Please design the free-running wheel of a pool-floor robot. It isn't driven; a water jet pushes the robot at about 15 m/min.

It turns on a fixed stainless axle, 4 mm in diameter and 26 mm long, held at both ends. All positions are from the middle of that axle. The pool floor is 19 mm below, except at one wheel, which hangs 1.5 mm higher. The wheel's housing is 18.2 mm wide at the axle and narrows to 17.4 mm at the top; its roof is at least 20.5 mm above the axle, and the front and rear walls are at least 19.9 mm away. The side walls are what keeps the wheel in place along its axle.

Under water the load is only a few newtons. The worst case is a robot full of water set down crookedly on paving, with 90 N on one wheel. Sand and chlorinated water get everywhere, and nobody will grease it. The yearly number is 200,000.

An axle 19 mm above the floor makes the wheel 38 mm across. With no grease and no seals, the wheel has to be its own bearing, so it is moulded in acetal, which runs wet on stainless steel. The bore is 4.3 mm: 0.3 mm of play lets fine grit wash through.

The hub is 17.6 mm long and the rim only 14 mm wide. The hub's ends therefore touch the housing first, with 0.3 mm each side, and the rim stays about 2 mm clear at the axle, where a full-width rim would rub. The bore widens to 4.42 mm near its ends, so that the core pins draw out, and the axle therefore bears on the middle of the hub and not on its whole length. Even on only 3 mm of it, 90 N / (4 x 3) is 7.5 MPa, far below the 60 MPa or so at which acetal yields.

A solid wheel would sink and cool slowly in the mould. This one has a 2.4 mm web in its middle plane, a rim about 2.5 mm thick and six 1.5 mm ribs on each side that tie rim to hub. Both faces are alike, so it can't be fitted the wrong way round.

CAD program (CadQuery, mm):

```python
"""Wheel, drawn from the middle of its axle, which stands along z here and lies level in the robot."""

import cadquery as cq

DRAFT = 1
WHEEL_D = 38
WHEEL_W = 14
HUB_W = 17.6
AXLE_D = 4

r, w, hub, bore = WHEEL_D / 2, WHEEL_W / 2, HUB_W / 2, AXLE_D / 2 + 0.15
half = [(r, 0), (r - 0.12, w - 0.7), (r - 0.7, w), (r - 2.3, w), (r - 2.5, 1.2), (4.6, 1.2), (4.4, hub), (bore + 0.4, hub), (bore + 0.06, hub - 0.4), (bore, 0)]
wheel = (
    cq.Workplane("XZ")
    .polyline(half + [(x, -z) for x, z in half[-2:0:-1]])
    .close()
    .revolve(360, (0, 0, 0), (0, 1, 0))
)

# Drafted spokes, widest at the middle of the wheel
spokes = (
    cq.Workplane("XY")
    .polarArray(r / 2 + 1.2, 0, 360, 6)
    .rect(r - 5.5, 1.5)
    .extrude(3.6, taper=DRAFT)
)

result = wheel.union(spokes).union(spokes.mirror("XY"))
```
